Please design the small gear between gearmotor and output shaft of a prosthetic wrist.

Take the gear's motor-side end as datum and measure along its axis. The motor's 3 mm shaft reaches 5.5 mm in and has a flat 1.2 mm from its centre. The driven gear has 33 teeth, module 0.5, 20° pressure angle; it lies between 4 and 9 mm, at a centre distance of 12.5 mm. Beyond it a bronze bush for a 3 mm journal stands between 9.6 and 12.5 mm, so that the gear is carried at both ends. The housing leaves a round space of 12 mm.

The gear passes 0.62 N m at most and turns at about 50 rpm, in either direction, lightly greased. It must come off the motor for service. Quantity: 50 a year.

The centre distance fixes the teeth: 2 x 12.5 / 0.5 − 33 = 17. Their tips are 9.5 mm across, inside the 12 mm space.

The tooth force is 0.62 N m / 4.25 mm = 146 N. On 5 mm of common face that is about 195 MPa at the tooth's root, which C45 carries without hardening. The blank is turned and hobbed.

The teeth run from 3.8 to 9.4 mm and overlap the mating gear at both ends. The hub in front is 7 mm across, just under the 7.25 mm root circle, so the hob runs out over it. It carries an M2 cross thread, whose set screw bears on the shaft's flat.

The screw alone doesn't hold 0.62 N m. Tightened to about 500 N, it gives 500 N x 0.5 mm = 0.25 N m at the edge of its 1 mm point and some 0.2 N m by friction, 0.45 N m in all. So the gear is also bonded to the shaft with high-strength retaining compound. That alone takes 0.62 N m / 1.5 mm = 413 N on 41 mm² of round shaft, or 10 MPa, about half of what it bears. For service, take out the screw, heat the hub until the compound lets go, and pull the gear off hot.

The bore is 3.02 mm and 6.5 mm deep, a millimetre more than the shaft needs. It ends inside the toothed part, so the 3 mm journal is solid. That journal is 3.5 mm long, reaches through the bush and has a chamfer to find it.

The part in CadQuery (millimetres):

```python
"""Pinion."""

import math
import cadquery as cq

MODULE = 0.5
PINION_TEETH = 17
PINION_FACE = 5.6
PINION_HUB = (7, 3.8)
PINION_JOURNAL = 3.5
PINION_BORE_DEPTH = 6.5
BACKLASH = 0.03
PIN_D = 3
PRESS = 0.02


def cos(degrees):
    return math.cos(math.radians(degrees))


def tan(degrees):
    return math.tan(math.radians(degrees))


def flank_angle(teeth, radius, pressure=20, shift=0):
    """Half the angle that an involute tooth takes up at this radius, in degrees."""
    pitch = MODULE * teeth / 2
    involute = lambda a: math.tan(a) - a
    thick, here = MODULE * (math.pi / 2 + 2 * shift * tan(pressure)) - BACKLASH, math.acos(min(pitch * cos(pressure) / radius, 1))
    return math.degrees(thick / (2 * pitch) + involute(math.radians(pressure)) - involute(here))


def gear_face(plane, teeth, turn=0, pressure=20, shift=0, shallow=0):
    """The outline of a spur gear with a tooth on +X; shallow: how far the hob stays above its full depth."""
    pitch = MODULE * teeth / 2
    root, tip = pitch + (shift - 1.25) * MODULE + shallow, pitch + (shift + 1) * MODULE
    base = max(pitch * cos(pressure), root)

    def at(r, side, k):
        angle = math.radians(turn + 360 * k / teeth + side * flank_angle(teeth, r, pressure, shift + shallow / MODULE))
        return r * math.cos(angle), r * math.sin(angle)

    outline = plane.moveTo(*at(root, -1, 0))
    for k in range(teeth):
        if k > 0:
            outline = outline.lineTo(*at(root, -1, k))
        if base > root:
            outline = outline.lineTo(*at(base, -1, k))
        outline = (
            outline.threePointArc(at(pitch, -1, k), at(tip, -1, k))
            .lineTo(*at(tip, 1, k))
            .threePointArc(at(pitch, 1, k), at(base, 1, k))
        )
        if base > root:
            outline = outline.lineTo(*at(root, 1, k))
    return outline.close()


end = PINION_HUB[1] + PINION_FACE
teeth = gear_face(cq.Workplane("XY", origin=(0, 0, PINION_HUB[1])), PINION_TEETH).extrude(PINION_FACE)
# runs in the outboard bush
journal = (
    cq.Workplane("XY", origin=(0, 0, end))
    .circle(PIN_D / 2)
    .extrude(PINION_JOURNAL)
    .faces(">Z")
    .edges()
    .chamfer(0.3)
)
hub = cq.Workplane("XY").circle(PINION_HUB[0] / 2).extrude(PINION_HUB[1])
bore = cq.Workplane("XY").circle((PIN_D + PRESS) / 2).extrude(PINION_BORE_DEPTH)
screw = cq.Workplane("YZ", origin=(0, 0, PINION_HUB[1] / 2)).circle(2 / 2).extrude(PINION_HUB[0])  # M2

result = teeth.union(journal).union(hub).cut(bore).cut(screw)
```
